A drone's fuselage is two 1.5 mm polycarbonate halves that meet edge to edge along the middle of the belly. This part backs that seam from inside. Stations are in mm aft of the rotors' centre, depths below the fuselage's axis.

- The seam has a gap of about 0.2 mm.
- Outside depth of the belly: 71 at −600, 102 at −300, 107 at 0, 102 at 300, 85 at 600, 67 at 900.
- The nose cap's spigot ends at −791, and the tail's ring begins at 1,069.
- The nearest holes in the belly start 11.2 mm to each side of the seam.
- Bulkheads cross the seam and can be notched to suit.
- It must hold the two edges flush and carry the seam between bulkheads.
- 0 to 40 °C, some water in the belly.
- 60 a year.

The seam has almost no edge area of its own to glue, so the joint has to be a lap on the inner faces. I make the strip 20 mm wide, which gives nearly 10 mm of bond on each half and stays 1.2 mm clear of the nearest holes.

The belly curves along its length and across it, so a flat strip would spring away from the glue. I vacuum-form it to the shell's inner shape, less 0.05 mm for the adhesive. Polycarbonate matches the halves: it grows with heat as they do and bonds with the same glue.

One millimetre is enough for a backing and keeps the notches in the bulkheads shallow. The strip runs in one piece from −790 to 1,068, a millimetre short of the spigot and the ring, so no joint in it interrupts the seam.

The part in FreeCAD (millimetres):

```python
"""Keel strip."""

import math
import FreeCAD as App
import Part
from FreeCAD import Vector

LEFT, RIGHT = 1, -1
BOND = 0.05

HULL = [  # y, half width, top, belly, fullness (2 is round)
    (-825, 58, 58, 58, 2), (-785, 60, 60, 59.5, 2), (-700, 68, 69, 63, 2.1), (-600, 76, 79, 71, 2.3),
    (-450, 100, 98, 91, 2.9), (-300, 119, 109, 102, 3.8), (-150, 124, 110, 107, 4.2), (0, 124, 110, 107, 4.3),
    (150, 124, 109, 104, 4.5), (300, 124, 107, 102, 4.6), (450, 119, 104, 97, 3.9), (600, 102, 93, 85, 3.1),
    (750, 84, 75, 72, 2.6), (900, 78, 67, 67, 2.3), (1000, 71, 62, 62, 2.1), (1080, 56, 56, 56, 2), (1110, 49, 49, 49, 2)]
HULL_WALL = 1.5
HULL_DRAFT = 1.5  # the flat top and belly lean from the seam
NOSE_JOINT, TAIL_END = -805, 1087
NOSE_SPIGOT = 14
STRIP_WIDE, STRIP_THICK = 20, 1  # strips that lap the halves' seam inside
LINING = HULL_WALL + BOND + STRIP_THICK  # depth under the skin of the strips' inner face
TAIL_RING = 18


def faired(rows, at):
    """The row at that place, on curves through the rows that never overshoot them."""
    steps = [b[0] - a[0] for a, b in zip(rows, rows[1:])]
    rates = [[(v - u) / h for u, v in zip(a, b)] for a, b, h in zip(rows, rows[1:], steps)]
    slopes = [rates[0], *([2 * p * q / (p + q) if p * q > 0 else 0 for p, q in zip(a, b)] for a, b in zip(rates, rates[1:])), rates[-1]]
    k = min(max(sum(r[0] <= at for r in rows) - 1, 0), len(steps) - 1)
    h, t = steps[k], (at - rows[k][0]) / steps[k]
    return [(1 + 2 * t) * (1 - t) ** 2 * a + t * (1 - t) ** 2 * h * p + t * t * (3 - 2 * t) * b + t * t * (t - 1) * h * q
            for a, b, p, q in zip(rows[k], rows[k + 1], slopes[k], slopes[k + 1])][1:]


def hull_row(y):
    return faired(HULL, y)


def spline(points, ways):
    """Cubic through the points at parameters 0, 1, 2..., with these end derivatives in full length."""
    last = len(points) - 1
    first_pole, last_pole = points[0] + ways[0] * (1 / 3), points[-1] - ways[1] * (1 / 3)
    rows, d, e = [], first_pole, 0.0  # each pole is d - e * the next pole
    for k in range(1, last):
        a = 1 / 4 if k == 1 else 1 / 6
        c = 1 / 4 if k == last - 1 else 1 / 6
        pivot = 1 - a - c - a * e
        d, e = (points[k] - d * a) * (1 / pivot), c / pivot
        rows.append((d, e))
    poles = [last_pole, points[-1]]
    for d, e in reversed(rows):
        poles = [d - poles[0] * e] + poles
    poles = [points[0], first_pole] + poles
    curve = Part.BSplineCurve()
    curve.buildFromPolesMultsKnots(poles, [4] + [1] * (last - 1) + [4], [float(k) for k in range(last + 1)], False, 3)
    return curve.toShape()


def hull_curve(y, inset, hand=LEFT):
    """One side's outline at y, from keel to crown."""
    half, top, belly, n = hull_row(y)
    lean = math.tan(math.radians(HULL_DRAFT)) * min(1, (n - 2) / 0.3)

    def point(turn):
        c, s = abs(math.cos(turn)), math.sin(turn)
        r = (c**n + abs(s) ** n) ** (-1 / n)
        return Vector(hand * half * r * c, y, ((top if s > 0 else belly) - lean * half * r * c) * r * s)

    count, points = 20, []
    for k in range(count + 1):
        turn = math.pi * (k / count - 0.5)
        way = (point(turn + 1e-4) - point(turn - 1e-4)).normalize() if 0 < k < count else Vector(hand * (-1 if k else 1), 0, 0)
        points.append(point(turn) + Vector(-way.z, 0, way.x) * (hand * inset))
    ways = [Vector(hand * s, 0, lean) * ((half - inset) * math.pi / count) for s in (1, -1)]
    return spline(points, ways)


def hull_stations(count=48):
    return [HULL[0][0] + (HULL[-1][0] - HULL[0][0]) * k / count for k in range(count + 1)]


def hull(inset=0):
    wires = [Part.Wire([hull_curve(y, inset), hull_curve(y, inset, RIGHT)]) for y in hull_stations()]
    return Part.makeLoft(wires, True, False, False, 8)


STRIP_END = TAIL_END - TAIL_RING - 1
ys = (NOSE_JOINT + NOSE_SPIGOT + 1, STRIP_END)

strip = Part.makeBox(STRIP_WIDE, ys[1] - ys[0], 200, Vector(-STRIP_WIDE / 2, ys[0], -200))
strip = strip.common(hull(HULL_WALL + BOND))
strip = strip.cut(hull(LINING))

result = strip
Part.show(result)
```
